- Front panel for the two hand valves of a vacuum coater, argon and air. Panel and valves draw out forwards as one module.
- Space: 110 mm wide, 135 high, between other panels. Datum: its lower left corner, seen from the front.
- The frame behind has M3 nuts at 6 and 104 mm across, heights 5.5 and 127.5.
- Valves: 20 mm square bodies behind the panel, 14 mm threaded noses 9 mm long, nuts 2.5 thick, knobs 20 mm across that start 7.5 mm in front of the panel.
- Each valve's outlet hose leaves straight to the rear. The chamber's argon fitting faces forward, 29 mm across and 142 up. Its air fitting points straight down, 59 across, with its tip 136 up.
- The 6 mm hoses may not bend tighter than a 60 mm radius.
- Knob torque: an estimated 0.1 N m.
- Must be earthed through its fixings. Indoor use, 200 a year; pieces up to 300 mm can be tumbled.

The hoses decide where the valves go. The air hose leaves its valve level and must turn up into a fitting that points down, which takes at least 60 mm of height. So the air valve sits low, at 42 mm, with 94 mm of rise. The argon fitting faces forward, and its hose needs only a gentle S; that valve sits above, at 101 mm, 41 below its fitting.

Both stand 26 mm from the left edge, which puts the argon valve within 3 mm of its fitting sideways. Between the knobs 39 mm remain for the fingers.

The plate is 2.5 mm 5052 aluminium, laser cut. With the nut it takes 5 of the nose's 9 mm, and the nose still ends 1 mm short of the knob. The valve holes are 14.3 mm, the four screw holes 3.4. A gap of 0.4 mm all round lets the module slide out past its neighbours.

The panel is small enough to tumble. It is then painted black, with bare seats under the screws for earthing.

CAD program (build123d, mm):

```python
"""Valve panel. The brief's datum, the lower left corner of its space, lies at x = -110, y = 174."""

from build123d import *

WIDTH = 520
BODY_H = 308
FOOT_H = 20
PAN = 19
TRAY_TOP, DECK_Z = FOOT_H + PAN, FOOT_H + BODY_H
DECK_LIP = DECK_Z - PAN
MID_Z = (DECK_LIP + TRAY_TOP) / 2
PANEL_T = 2.5
PANEL_GAP = 0.4
EDGE_LINE, MID_LINE = 7.5, 5.5  # panel screws from the top edge of the panel's space, and from its bottom edge
MODULE_W = 110
GAUGE_SPAN, VALVE_SPAN, HT_SPAN = (-2 * MODULE_W, -MODULE_W), (-MODULE_W, 0), (0, 2 * MODULE_W)
SCREW_INSET = 6
MODULE_SCREWS_Y = [y for a, b in (GAUGE_SPAN, VALVE_SPAN, HT_SPAN) for y in (a + SCREW_INSET, b - SCREW_INSET)]
MODULE_SCREWS = [(y, z) for y in MODULE_SCREWS_Y for z in (MID_Z + MID_LINE, DECK_LIP - EDGE_LINE)]
VALVES = [(-84, 275), (-84, 216)]  # gas, air
VALVE_NOSE = (14, 9)
VENT_SLOT, VENT_PITCH, VENT_COUNT = (44, 4), 9, 12
CLEAR = {3: 3.4, 4: 4.5, 5: 5.5, 6: 6.6}
DOWN = (Align.CENTER, Align.CENTER, Align.MAX)


def oblong(u, v, radius=0, on=Plane.XY):
    """A rectangle from u[0] to u[1] and from v[0] to v[1]."""
    with BuildSketch(on) as outline:
        with Locations((sum(u) / 2, sum(v) / 2)):
            Rectangle(u[1] - u[0], v[1] - v[0])
        if radius:
            fillet(outline.vertices(), radius)
    return outline.sketch


def holes(places, diameter, depth=None, on=Plane.XY):
    """Holes into the face "on" of the piece being built; right through it if they have no depth."""
    with Locations(*[on.location * Pos(*p) for p in places]):
        Cylinder(diameter / 2, depth or 4 * WIDTH, align=DOWN if depth else Align.CENTER, mode=Mode.SUBTRACT)


def panel(span, heights, screws, thick=PANEL_T, edge=0, vented=()):
    """A flat panel, its front face on z = 0; seen from the front, x runs to the right and y upward."""
    with BuildPart() as part:
        extrude(oblong((span[0] + PANEL_GAP, span[1] - PANEL_GAP), (heights[0] + PANEL_GAP, heights[1] - PANEL_GAP), 1), -thick)
        if vented:
            extrude(vents(vented), -thick, mode=Mode.SUBTRACT)
        if edge:
            chamfer(part.faces().filter_by(Axis.Z).edges(), edge)
        if screws:
            holes([p for p in screws if span[0] < p[0] < span[1]], CLEAR[3])
    return part.part


def vents(places):
    with BuildSketch() as slots, Locations(*places), GridLocations(VENT_PITCH, 0, VENT_COUNT, 1):
        SlotOverall(*VENT_SLOT, rotation=90)
    return slots.sketch


with BuildPart() as part:
    add(panel(VALVE_SPAN, (MID_Z, DECK_LIP), MODULE_SCREWS))
    holes(VALVES, VALVE_NOSE[0] + 0.3)

result = part.part
```
